A drone's motor sits on top of a horizontal 22 × 1 mm frame tube. We want a mount in two identical pieces, one above and one below. The datum is the tube's axis (x) under the motor's axis (z).

The tube has 4 mm holes through top and bottom at x = ±31. The motor stands on a metal plate, 50 mm round, whose underside is at z = 12.5. Its arms take M3 bolts at (±30, ±16), which run down through both pieces. The heads of the motor's own four screws, 5.7 mm wide, stand 1.65 mm below the plate on a 25 mm circle, at 45° to x. The motor draws cooling air through six 6 mm vents in that plate, on a 37 mm circle, the first at 30° from x. A speed controller, 46 × 9 × 17 mm along x, y and z, sits at y = −20.5 on 1 mm tape and needs air and access to its plugs, which are at one end and on the side facing the tube.

Thrust is 41 N upward, torque 0.9 N·m, with constant vibration and spray. Order quantity: 240 a year.

Each half is a saddle with a 22.1 mm seat and two jaws, 10 mm long, at x = ±31. The jaws of a pair stand 1.2 mm apart, so the four bolts pinch the tube before they meet. Friction alone could let the mount roll, so a 3.7 mm peg in each jaw enters the tube's hole.

The pad under the plate is 3 mm thick and opened by a 43 mm window. A 10 mm bridge is left along the tube, where the seat thins it to 1.45 mm; the vents start 6.2 mm from the middle and the screw heads 6.0 mm, so all six vents stay open and the heads hang clear.

On the −y side an apron forms half of the controller's bay. Two halves give 19 mm of height for its 17 mm and the tape, and a 1.6 mm lip keeps it from sliding out. Pegs, lip and bay in one piece suit sintered PA12, and using one shape above and below means a single spare.

The part in OpenSCAD (millimetres):

```openscad
// Mount half. Two of these are drawn onto the tube by four bolts, with a gap left between their jaws.

$fn = 192;

TUBE_D = 22;
TUBE_WALL = 1;
SEAT_D = TUBE_D + 0.1;  // bore of the seat; the gap between the jaws lets a printed one open or close by 0.35
SLIT = 1.2;
LEAD_IN = 0.5;
PEG_HOLE = 4;
M3_CLEAR = 3.4;
MOUNT_L = 74;
MOUNT_W = 40;
MOUNT_IN = 9.5;
MOUNT_OUT = 12.5;
PAD_D = 50;
CROWN_W = 16;
CROWN_Z = 14;
AIR_WINDOW = 43;
AIR_BRIDGE = 10;
MOUNT_BOLT_X = 30;
MOUNT_BOLT_Y = 16;
JAW_X = 31;
JAW_L = 10;
APRON_L = 80;
APRON_Y = -27;
APRON_T = 3;
APRON_STEP = 6.5;
BAY_L = 50;
APRON_RIM = 2;

R = TUBE_D / 2;
bay = BAY_L / 2;
wing = APRON_L / 2;
top = MOUNT_OUT + 0.5;
eps = 0.01;

// A box between two values on each axis.
module block(xs, ys, zs) {
    translate([min(xs), min(ys), min(zs)])
        cube([abs(xs[1] - xs[0]), abs(ys[1] - ys[0]), abs(zs[1] - zs[0])]);
}

// A bore along x through the origin with a lead-in at both ends.
module seat(length, d = SEAT_D) {
    rotate([0, 90, 0])
        cylinder(d = d, h = length + 2 * eps, center = true);
    for (s = [-1, 1])
        rotate([0, s * 90, 0])
            translate([0, 0, length / 2 - 2 * LEAD_IN])
                cylinder(r1 = d / 2 - LEAD_IN, r2 = d / 2 + LEAD_IN + eps, h = 2 * LEAD_IN + eps);
}

module plate() {
    translate([0, 0, MOUNT_IN])
        linear_extrude(MOUNT_OUT - MOUNT_IN) {
            offset(r = 2)
                square([MOUNT_L - 4, MOUNT_W - 4], center = true);
            circle(d = PAD_D);
        }
}

module apron() {
    step = [
        [bay, MOUNT_IN],
        [bay, APRON_STEP],
        [wing, APRON_STEP],
        [wing, APRON_STEP + APRON_T],
        [bay + APRON_T, APRON_STEP + APRON_T],
        [bay + APRON_T, MOUNT_OUT]
    ];
    translate([0, 1 - MOUNT_W / 2, 0])
        rotate([90, 0, 0])
            linear_extrude(-APRON_Y - MOUNT_W / 2 + 1)
                polygon(concat(step, [for (i = [len(step) - 1 : -1 : 0]) [-step[i][0], step[i][1]]]));
}

// rib under the pad's edge on the +y side, away from the speed controller
module rib() {
    translate([0, 0, APRON_STEP])
        linear_extrude(MOUNT_IN - APRON_STEP)
            intersection() {
                circle(d = PAD_D);
                translate([-PAD_D / 2, MOUNT_BOLT_Y - 2])
                    square(PAD_D);
            }
}

module air_windows() {
    translate([0, 0, -eps])
        linear_extrude(CROWN_Z + 2 * eps)
            difference() {
                circle(d = AIR_WINDOW);
                square([AIR_WINDOW + 2 * eps, AIR_BRIDGE], center = true);
            }
}

difference() {
    union() {
        plate();
        apron();
        block([-bay, bay], [APRON_Y, APRON_Y + 1.6], [MOUNT_IN - 2.5, top]);  // lip that keeps the speed controller in
        for (s = [-1, 1]) {
            block([s * (JAW_X - JAW_L / 2), s * (JAW_X + JAW_L / 2)], [-MOUNT_W / 2, MOUNT_W / 2], [SLIT / 2, MOUNT_IN]);
            block([s * (JAW_X - JAW_L / 2), s * MOUNT_L / 2], [-CROWN_W / 2, CROWN_W / 2], [MOUNT_IN, CROWN_Z]);
            block([s * bay, s * JAW_X], [-MOUNT_W / 2, -MOUNT_W / 2 + 1.6], [APRON_STEP, MOUNT_IN]);
            block([s * (wing - APRON_RIM), s * wing], [APRON_Y, APRON_Y + APRON_RIM], [SLIT / 2, APRON_STEP]);  // end web of the apron
        }
        rib();
    }
    seat(MOUNT_L);
    for (x = [-MOUNT_BOLT_X, MOUNT_BOLT_X], y = [-MOUNT_BOLT_Y, MOUNT_BOLT_Y])
        translate([x, y, -eps])
            cylinder(d = M3_CLEAR, h = CROWN_Z + 2 * eps);
    air_windows();
}

// pegs against twisting
for (x = [-JAW_X, JAW_X])
    translate([x, 0, R - TUBE_WALL - 0.5])
        cylinder(d = PEG_HOLE - 0.3, h = MOUNT_OUT - (R - TUBE_WALL - 0.5));
```
